This piece joins a stepper motor to a pump rotor and passes the wall between a wet bay and dry electrics; 120 a year.

Distances run from the motor's flange toward the pump. The motor's shaft is 8 mm across, ends at 21 mm, and has a flat 7.5 mm from its far side over the last 15 mm. The rotor's shaft ends at 29.4 mm in a tang 4 mm thick, 8 wide and 8 long. The pump's housing begins at 37.9 mm. The two shafts may lie 0.14 mm off line. The pump head must pull straight off for rinsing.

A rubber lip seal for a 16 mm shaft sits from 26 to 33 mm, its lip at 31. Liquid may stand on the pump's side and must not creep through to the motor.

Torque reaches 1.9 N m, at up to 600 rpm, both ways.

The seal fixes the outside at 16 mm, and the two shafts' ends fix the rest. The coupling is 33 mm long, from 3.4 to 36.4 mm.

The motor's side has an 8.02 mm bore, 19 mm deep, with an M4 set screw on the shaft's flat. The pump's side has a slot 4.4 mm wide and 8 deep. The tang floats 0.2 mm each way in it, more than the shafts' 0.14, and slides out with the head.

Bore and slot don't meet. The 6 mm of metal between them keeps liquid from the motor's shaft. The slot is 11 mm long and stops 2.5 mm inside the surface, because the seal's lip runs right over it and needs an unbroken track.

The tang's flats are 6.9 mm wide. Under torque the tang takes up its float: it turns about 3 degrees in the slot and bears on two opposite edges, over the 5.8 mm of length between the chamfers. At 1.9 N m each edge presses with 1,900 / 6.9 = 275 N. With the shafts 0.14 mm off line one edge touches first, and may carry it all: 1,900 / 3.46 = 550 N. The tang is of stainless 303, which yields at about 240 MPa, so its edge beds in to a strip 550 / (5.8 x 240) = 0.4 mm wide. Up to the same 550 N pushes the shafts sideways, and the side load that the motor's maker permits must be checked against it before the coupling is made.

Stainless 303 is turned and hard-chromed, and the outside is then plunge-ground, which leaves no spiral marks to pump liquid past the lip.

A rubber lip wants about 45 HRC under it; 303 has 20 at most and can't be hardened by heat, so on bare steel the lip would wear a groove and let liquid through. Hard chrome has over 60. The outside is turned to 15.9 mm, which leaves the chrome 0.05 mm thick when it has been plunge-ground to 16 mm. Bore, slot and thread are plugged while it is plated: the same chrome in the bore would narrow it to 7.92 mm, too tight for the motor's shaft. The model shows the finished sizes, over the chrome.

The model, in build123d:

```python
"""Coupling. The motor's shaft enters at Z = 0, which lies 3.4 mm from the motor's flange, the rotor's tang at the top; the outside, the seal's track, is hard chrome 0.05 mm thick, plunge-ground to size."""

from build123d import *

TANG = 4
TANG_L = 8
LEAD_IN = 0.4
COUPLING_D = 16
COUPLING_L = 33
COUPLING_BORE = 19
COUPLING_SCREW = 9.5
LOW = (Align.CENTER, Align.CENTER, Align.MIN)
REARWARD = (0, 1, 0)
RIGHTWARD = (1, 0, 0)
MOTOR_D = 8  # shaft diameter


def facing(at, way, across=None):
    """A place whose Z points that way, and whose X lies as near to across as it can."""
    way = Vector(way).normalized()
    across = Vector(across or (RIGHTWARD if abs(way.X) < 0.95 else REARWARD))
    return Location(Plane(origin=Vector(at), x_dir=across - way * across.dot(way), z_dir=way))


def turned(profile):
    """A piece revolved about Z from its half section: radius and height."""
    with BuildPart() as piece:
        with BuildSketch(Plane.XZ):
            Polygon(*profile, align=None)
        revolve(axis=Axis.Z)
    return piece.part


COUPLING_PROFILE = [(0, 0), (COUPLING_D / 2 - 0.5, 0), (COUPLING_D / 2, 0.5), (COUPLING_D / 2, COUPLING_L - 2.5), (COUPLING_D / 2 - 1, COUPLING_L), (0, COUPLING_L)]
SOCKET_L, SOCKET_W, COUPLING_FIT = 11, TANG + 0.4, MOTOR_D + 0.02  # the greased tang floats 0.2 each way; the pilots let the shafts stray 0.14
SET_SCREW_SEAT = facing((0, COUPLING_D / 2, COUPLING_SCREW), (0, 1, 0))

with BuildPart() as coupling:
    add(turned(COUPLING_PROFILE))
    Cylinder(COUPLING_FIT / 2, COUPLING_BORE, align=LOW, mode=Mode.SUBTRACT)
    with BuildSketch(Plane.XY.offset(COUPLING_L)):
        SlotOverall(SOCKET_L, SOCKET_W)
    extrude(amount=-TANG_L, mode=Mode.SUBTRACT)
    chamfer(coupling.faces().sort_by(Axis.Z)[-1].inner_wires()[0].edges(), 2 * LEAD_IN)
    with Locations(SET_SCREW_SEAT):
        Hole(2, COUPLING_D / 2)  # M4

result = coupling.part
```
